Design the block that holds a robot's vertical drive together, 1,000 a year. Datum: the middle of a 15.5 mm square rack that slides upright through it, and the block's underside; x points to the tool, y to the left. It stands on the arm with M6 screws from below at (-37, 55), (-37, -23) and (13, 23), placed by 5 mm dowels at (-26, 56) and (-26, -24). A pinion, 30 mm over its teeth and 16 mm wide, lies across at x -20.75, height 63, with bearings of 32 x 7 mm on the right and 24 x 6 mm on the left. A sprung guide behind the rack needs four M4 threads 12 mm to each side and 22 mm above and below the pinion's height. The motor's plate goes on the right with four M4 on a 23 mm radius round the pinion, at 80° and 140° above and below the x direction. An air cylinder, 31.5 mm across with four M4 on a 12 mm radius, stands at (-10, 38) and pulls 144 N. Its 10 mm rod runs down through the block, and its air fitting, 13 mm across flats, points to -x. The pinion thrusts with 380 N and needs greasing.

The pinion's mesh depends on how bearings, rack and guide sit to each other, so one block of 6061 carries all of them and is milled in few settings.

It is a 20 mm slab, 63 x 92 mm, with a tower 71 mm high on it. Both bearing seats are bored from the right in one go, so they are in line. The 32 mm bore runs on past its bearing, and the 30 mm pinion slides in through it. The rack's channel is 16.6 mm wide, 0.55 mm clear on each side, because the guide and not the housing steers the rack.

The cylinder stands in a 32 mm pocket, 14 mm deep, on a 6 mm floor through which its screws come from below. A slot beside the pocket lets its air fitting out.

One dowel has a reamed hole and the other a slot pointing at it, so the two cannot fight over their spacing. An M6 hole in the top leads grease onto the pinion's teeth.

CAD program (FreeCAD, mm):

```python
"""Lift housing. x and y start at the axis of the arm's elbow and z at the floor, so the brief's datum is at (280, -16, 510); the directions are the same."""

import math
import FreeCAD as App
import Part
from FreeCAD import Vector

FLOAT = 0.3  # end room behind the left bearing
RACK_X = 280
RACK_Y = -16
RACK_W = 15.5
AIR_X = 270
AIR_Y = 22
MODULE, PINION_TEETH, PINION_Z = 1, 28, 573
PINION_X = RACK_X - RACK_W / 2 + MODULE - MODULE * PINION_TEETH / 2
SLAB_Z, SLAB_TOP, TOWER_TOP = 510, 530, 601  # lift housing
HOUSING_X0, TOWER_X1, SLAB_X1, SLAB_HALF, TOWER_Y0, TOWER_Y1 = 236, 279, 299, 46, -32.5, 4
PITCH = {3: 0.5, 4: 0.7, 5: 0.8, 6: 1, 8: 1.25, 12: 1, 16: 0.75, 22: 1.5}  # fine above M8
CLEAR = {3: 3.4, 4: 4.5, 5: 5.5, 6: 6.6, 8: 9}
UP = Vector(0, 0, 1)
DOWN = Vector(0, 0, -1)
AFT = Vector(-1, 0, 0)
LEFT = Vector(0, 1, 0)


def polar(r, angle):
    return r * math.cos(math.radians(angle)), r * math.sin(math.radians(angle))


def level(points, z):
    return [(p[0], p[1], z) for p in points]


def grid(a, b):
    return [(u, v) for u in (-a, a) for v in (-b, b)]


def block(x0, x1, y0, y1, z0, z1):
    return Part.makeBox(x1 - x0, y1 - y0, z1 - z0, Vector(x0, y0, z0))


def peg(d, start, way, length):
    return Part.makeCylinder(d / 2, length, start, way)


def turned(profile):
    """A round piece from the (diameter, z) corners of its half section."""
    points = [Vector(d / 2, 0, z) for d, z in profile]
    return Part.Face(Part.makePolygon(points + points[:1])).revolve(Vector(0, 0, 0), UP, 360)


def core_size(kind, d, depth):
    """Diameter and full depth of what the drill leaves."""
    if kind == "tap":
        return round(d - PITCH[d] + 0.001, 1), depth + 2 * PITCH[d]
    return (round(d - 0.2, 1), depth + 1) if kind == "ream" else (d, depth)


def drilled(rows):
    """What the drills, taps and reamers take away."""
    cuts = []
    for kind, hole_d, hole_depth, at, way in rows:
        d, depth = core_size(kind, hole_d, hole_depth)
        point = 0 if kind == "sink" else d / 2 * math.tan(math.radians(20))
        steps = [(d, hole_depth), (d, depth)] if d != hole_d else []
        cutter = turned([(0, 0), (hole_d, 0), (hole_d, hole_depth), *steps, (0, depth + point)])
        turn = App.Rotation(UP, way)
        cuts += [cutter.transformed(App.Placement(Vector(*p), turn).toMatrix()) for p in at]
    return cuts


def slot(length, width, depth, at):
    """A round-ended slot along y, drawn up from its centre."""
    r, h = width / 2, (length - width) / 2
    wire = Part.Wire([
        Part.LineSegment(Vector(r, -h, 0), Vector(r, h, 0)).toShape(),
        Part.Arc(Vector(r, h, 0), Vector(0, h + r, 0), Vector(-r, h, 0)).toShape(),
        Part.LineSegment(Vector(-r, h, 0), Vector(-r, -h, 0)).toShape(),
        Part.Arc(Vector(-r, -h, 0), Vector(0, -h - r, 0), Vector(r, -h, 0)).toShape(),
    ])
    return Part.Face(wire).extrude(Vector(0, 0, depth)).translated(at)


LIFT_BOLTS, LIFT_DOWELS = [(243, 39), (243, -39), (293, 7)], [(254, 40), (254, -40)]
NEAR_BEARING, FAR_BEARING, PINION_W = (20, 32, 7), (12, 24, 6), 16  # 6804 and 6901
PINION_MID = TOWER_Y0 - RACK_Y
PINION_FAR = PINION_MID - PINION_W / 2 - 2
CHANNEL_W, CHANNEL_X, PINION_BORE_END = 16.6, RACK_X - RACK_W / 2 - 1, 20
GUIDE_BOLTS = [(RACK_Y + y, PINION_Z + z) for y, z in grid(12, 22)]
PLATE_BOLTS = [(PINION_X + x, PINION_Z + z) for x, z in (polar(23, a) for a in (80, 140, 220, 280))]
AIR_Z, AIR_SEAT_D, AIR_BOLT_R, AIR_SINK, FITTING_WAY = SLAB_Z + 6, 32, 12, 2.5, 20  # the cylinder stands on its front face in a pocket
AIR_BOLTS = [(AIR_X + x, AIR_Y + y) for x, y in (polar(AIR_BOLT_R, a) for a in (45, 135, 225, 315))]
DOWEL_SLOT = (7, 5, 7)  # one dowel places the housing in a reamed hole; the other clocks it in a slot that points at the first: length, width, depth
# kind, diameter, depth, places, way
LIFT_HOUSING_HOLES = {
    "frame": ("tap", 6, 15.5, level(LIFT_BOLTS, SLAB_Z), UP),
    "dowel": ("ream", 5, 7, level(LIFT_DOWELS[:1], SLAB_Z), UP),
    "rod": ("drill", 12, AIR_Z - SLAB_Z + 1, [(AIR_X, AIR_Y, SLAB_Z)], UP),
    "cylinder sink": ("sink", 8.5, AIR_SINK, level(AIR_BOLTS, SLAB_Z), UP),
    "cylinder": ("drill", CLEAR[4], AIR_Z - SLAB_Z - AIR_SINK + 1, level(AIR_BOLTS, SLAB_Z + AIR_SINK), UP),
    "plate": ("tap", 4, 8, [(x, TOWER_Y0, z) for x, z in PLATE_BOLTS], LEFT),
    "guide": ("tap", 4, 9.5, [(TOWER_X1, y, z) for y, z in GUIDE_BOLTS], AFT),
    "grease": ("tap", 6, 14, [(PINION_X, RACK_Y, TOWER_TOP)], DOWN),  # onto the pinion's teeth, which carry it to the rack and its guide
}

face = Vector(PINION_X, TOWER_Y0, PINION_Z)
slab = block(HOUSING_X0, SLAB_X1, -SLAB_HALF, SLAB_HALF, SLAB_Z, SLAB_TOP)
slab = slab.makeFillet(3, [e for e in slab.Edges if e.BoundBox.ZLength > 1])
part = slab.fuse(block(HOUSING_X0, TOWER_X1, TOWER_Y0, TOWER_Y1, SLAB_TOP, TOWER_TOP)).removeSplitter()
part = part.cut(block(CHANNEL_X, SLAB_X1, RACK_Y - CHANNEL_W / 2, RACK_Y + CHANNEL_W / 2, SLAB_Z, TOWER_TOP))
part = part.cut([
    peg(NEAR_BEARING[1], face, LEFT, -PINION_FAR - 0.5),
    peg(FAR_BEARING[1], face, LEFT, FAR_BEARING[2] - PINION_FAR + FLOAT),
    peg(PINION_BORE_END, face, LEFT, 40),
])
part = part.cut([
    peg(AIR_SEAT_D, Vector(AIR_X, AIR_Y, AIR_Z), UP, SLAB_TOP - AIR_Z),
    block(HOUSING_X0, AIR_X, AIR_Y - FITTING_WAY / 2, AIR_Y + FITTING_WAY / 2, AIR_Z, SLAB_TOP),
])
part = part.cut(drilled(LIFT_HOUSING_HOLES.values()))
part = part.cut(slot(*DOWEL_SLOT, Vector(*LIFT_DOWELS[1], SLAB_Z)))

result = part.removeSplitter()
Part.show(result)
```
